Design the barrel of a double-acting air cylinder; we need 1,000 a year.

Datum: a point on the mounting seat, 13 below the cylinder's axis; x across, y up, z outward, in mm. On the axis is a pocket, 18 across and 9.6 deep, with central air. The seat also has a 1.7 air hole at y 24.5, M3 threads at (±10, 21.5) and a 2 mm dowel at (11, 7.5), 3 proud. An O-ring round each air hole, 3 x 1.5 in the pocket's floor and 1.5 x 1 in the seat, seals against the barrel.

Inside run a 16 mm piston that stops at z -8, and a rod guide from z 23 to 31.3, held by a 17 x 1 circlip. The guide is 14.5 across up to z 24.2, then 16.48 with an O-ring, and 16.9 from z 30. Air must also enter at its inner end.

Beneath slides a carrier: channel 18 wide, floor at y 3, shoulders at y 5, yoke from z 38.5. 4 mm slot switches must fit the sides. Proof pressure: 8 bar.

Beyond the seat the outside is the same all along, with a narrow belly and two switch slots, so an extruded 6063 section gives those shapes without milling. Lengths are sawn and machined, and the bore is polished for the seal.

To save length, the bore runs on into a pilot 9.5 mm long that fills the seat's pocket. Its wall is 0.97 mm: 0.8 MPa x 8 / 0.97 gives 6.6 MPa at proof pressure. The belly is 17 mm wide and clears the channel's floor by 0.3 mm.

The rear chamber fills through a 1 mm hole in the floor. The other supply runs through a passage in the top wall to a 1 mm cross hole at z 23; both drilled ends have seats for ball plugs. 

The bore opens from 16 to 16.5 and 17 mm in 30 degree ramps, so seals go in without scraping over the cross hole or the circlip's groove.

The part in build123d (millimetres):

```python
"""Cylinder barrel."""

import math
from build123d import *

EDGE = 0.5  # chamfer on outside edges
MOUTH = 0.3
DRILL_POINT = 140
M3_CLEAR = 3.4
DOWEL_SLIP, DOWEL_DRILL = 2.05, 1.9  # the hole that slips over the seat's dowel, and the drill before its reamer
DOWEL_REAMED, DOWEL_DRILLED = 3.4, 4  # depths
RAMP = 30  # slope of each step that a seal passes
RAMP_RUN = 1 / math.tan(math.radians(RAMP))
PILOT_POCKET = 18
PILOT_PLAY = 0.06
PILOT_L = 9.5
FEED_D = 1.7
AXIS = 13  # y of the piston rod
WIDTH, BARREL_L = 29, 33.5
BARREL_TOP, BARREL_UNDER, BARREL_CORNER = 27.5, 5.5, 1
BELLY, BELLY_W, BELLY_R = 3.3, 17, 1.5
SLOT_AT, SLOT_D, SLOT_MOUTH, SLOT_LIP = (12.2, 13.5), 4.2, 3, 0.4  # round slot for 4 mm cylinder switches
SLOTS = [(side * SLOT_AT[0], SLOT_AT[1]) for side in (-1, 1)]
BARREL_SCREWS = [(-10, 21.5), (10, 21.5)]
COUNTERBORE_D = 6
COUNTERBORE_DEPTH = 4
BARREL_DOWEL = (11, 7.5)  # clocks the barrel about its pilot
PILOT_D = PILOT_POCKET - PILOT_PLAY
PASSAGE, PLUG_CHAMFER = 24.5, 0.75  # y of the air passage to the rod side, and the chamfer round its plug
PASSAGE_D, PASSAGE_L, CROSS_AT = 2, 21.5, 23  # drilled from the rod end to meet the feed; z of its cross hole
THROTTLE_D = 1  # the cross hole and the hole in the floor limit the piston's speed
BALL_D = 2.5
BALL_GRIP = 0.05
BALL_SEAT_D, BALL_SEAT_L, BALL_DRILL, BALL_DRILLED = BALL_D - BALL_GRIP, 2.6, 2.3, 3.1  # their reamed seats
MOUTH_D = 17
BORE, FLOOR_T = 16, 1.5
FLOOR = FLOOR_T - PILOT_L
COLLAR_SEAT, BORE_END, COLLAR_SEAT_END = 16.5, 21, 29.5
COLLAR_SEAT_AT, MOUTH_AT = BORE_END + (COLLAR_SEAT - BORE) / 2 * RAMP_RUN, COLLAR_SEAT_END + (MOUTH_D - COLLAR_SEAT) / 2 * RAMP_RUN
CLIP_GROOVE_D, CLIP_GROOVE_W, CLIP_LAND = 17.8, 1.1, 1.2  # DIN 472 17 x 1
DOWN = (Align.CENTER, Align.CENTER, Align.MAX)
FLIPPED = Rot(180, 0, 0)


def point_length(d):
    return d / 2 / math.tan(math.radians(DRILL_POINT / 2))


def turned(*outline):
    """The solid of a half section, given as (radius, z)."""
    with BuildPart() as solid:
        with BuildSketch(Plane.XZ):
            with BuildLine():
                Polyline(*outline, close=True)
            make_face()
        revolve(axis=Axis.Z)
    return solid.part


def hole(*steps, mouth=MOUTH, pointed=True):
    """A hole down from z = 0 in steps of (diameter, depth), with a chamfer at its mouth and the drill's point at its end."""
    radius = steps[0][0] / 2
    outline, top = [(0, 0), *([(radius + mouth, 0)] if mouth else [])], mouth
    for d, depth in steps:
        outline += [(d / 2, -top), (d / 2, -depth)]
        top = depth
    return turned(*outline, (0, -top - pointed * point_length(steps[-1][0])))


def dowel_hole(d):
    return hole((d, DOWEL_REAMED), (DOWEL_DRILL, DOWEL_DRILLED))


def ball_seat(mouth):
    return hole((BALL_SEAT_D, BALL_SEAT_L), (BALL_DRILL, BALL_DRILLED), mouth=mouth)


def barrel_envelope():
    """The extruded section without its sensor slots."""
    with BuildSketch() as section:
        with Locations((0, BARREL_UNDER)):
            Rectangle(WIDTH, BARREL_TOP - BARREL_UNDER, align=(Align.CENTER, Align.MIN))
        chamfer(section.vertices(), BARREL_CORNER)
        with Locations((0, BELLY)):
            Rectangle(BELLY_W, AXIS - BELLY, align=(Align.CENTER, Align.MIN))
        fillet(section.vertices().group_by(Axis.Y)[0], BELLY_R)
    return section.sketch


def sensor_slots():
    x, y = SLOT_AT
    half, side = SLOT_MOUTH / 2, WIDTH / 2
    lip = [(x, half), (side - SLOT_LIP, half), (side + SLOT_LIP, half + 2 * SLOT_LIP)]
    with BuildSketch() as slots:
        with Locations(SLOT_AT):
            Circle(SLOT_D / 2)
        Polygon(*[(a, y - b) for a, b in lip], *[(a, y + b) for a, b in reversed(lip)], align=None)
        mirror(about=Plane.YZ)
    return slots.sketch


bore, seat, mouth, groove, land = BORE / 2, COLLAR_SEAT / 2, MOUTH_D / 2, CLIP_GROOVE_D / 2, BARREL_L - CLIP_LAND
with BuildPart() as barrel:
    extrude(barrel_envelope(), amount=BARREL_L)
    chamfer(barrel.edges().group_by(Axis.Z)[-1], EDGE)
    chamfer(barrel.edges().group_by(Axis.Z)[0], MOUTH)
    extrude(sensor_slots(), amount=BARREL_L, dir=(0, 0, 1), mode=Mode.SUBTRACT)
    with Locations((0, AXIS)):
        Cylinder(PILOT_D / 2, PILOT_L, align=DOWN)
    chamfer(barrel.edges().group_by(Axis.Z)[0], EDGE)
    # blind bore, the collar's seat, the circlip's groove, and the rear chamber's throttle
    with Locations((0, AXIS)):
        add(turned((0, FLOOR), (bore, FLOOR), (bore, BORE_END), (seat, COLLAR_SEAT_AT), (seat, COLLAR_SEAT_END), (mouth, MOUTH_AT),
                   (mouth, land - CLIP_GROOVE_W), (groove, land - CLIP_GROOVE_W), (groove, land), (mouth, land),
                   (mouth, BARREL_L - MOUTH), (mouth + MOUTH, BARREL_L), (0, BARREL_L)), mode=Mode.SUBTRACT)
        Cylinder(THROTTLE_D / 2, PILOT_L, align=DOWN, mode=Mode.SUBTRACT)
    # rod end: the slots' chamfers, screw holes, and the air passage with the seat of its plug
    with Locations(Plane.XY.offset(BARREL_L)):
        with Locations(*SLOTS):
            add(hole((SLOT_D, 2 * EDGE), mouth=EDGE, pointed=False), mode=Mode.SUBTRACT)
        with Locations(*BARREL_SCREWS):
            add(hole((COUNTERBORE_D, COUNTERBORE_DEPTH), (M3_CLEAR, BARREL_L)), mode=Mode.SUBTRACT)
        with Locations((0, PASSAGE)):
            add(ball_seat(PLUG_CHAMFER), mode=Mode.SUBTRACT)
            add(hole((PASSAGE_D, PASSAGE_L), (FEED_D, BARREL_L), mouth=0), mode=Mode.SUBTRACT)
    # cross hole from the passage into the rod side
    with Locations(Plane((0, BARREL_TOP, CROSS_AT), z_dir=(0, 1, 0))):
        add(ball_seat(MOUTH), mode=Mode.SUBTRACT)
        add(hole((THROTTLE_D, BARREL_TOP - AXIS), mouth=0), mode=Mode.SUBTRACT)
    with Locations(Location(BARREL_DOWEL) * FLIPPED):
        add(dowel_hole(DOWEL_SLIP), mode=Mode.SUBTRACT)

result = barrel.part
```
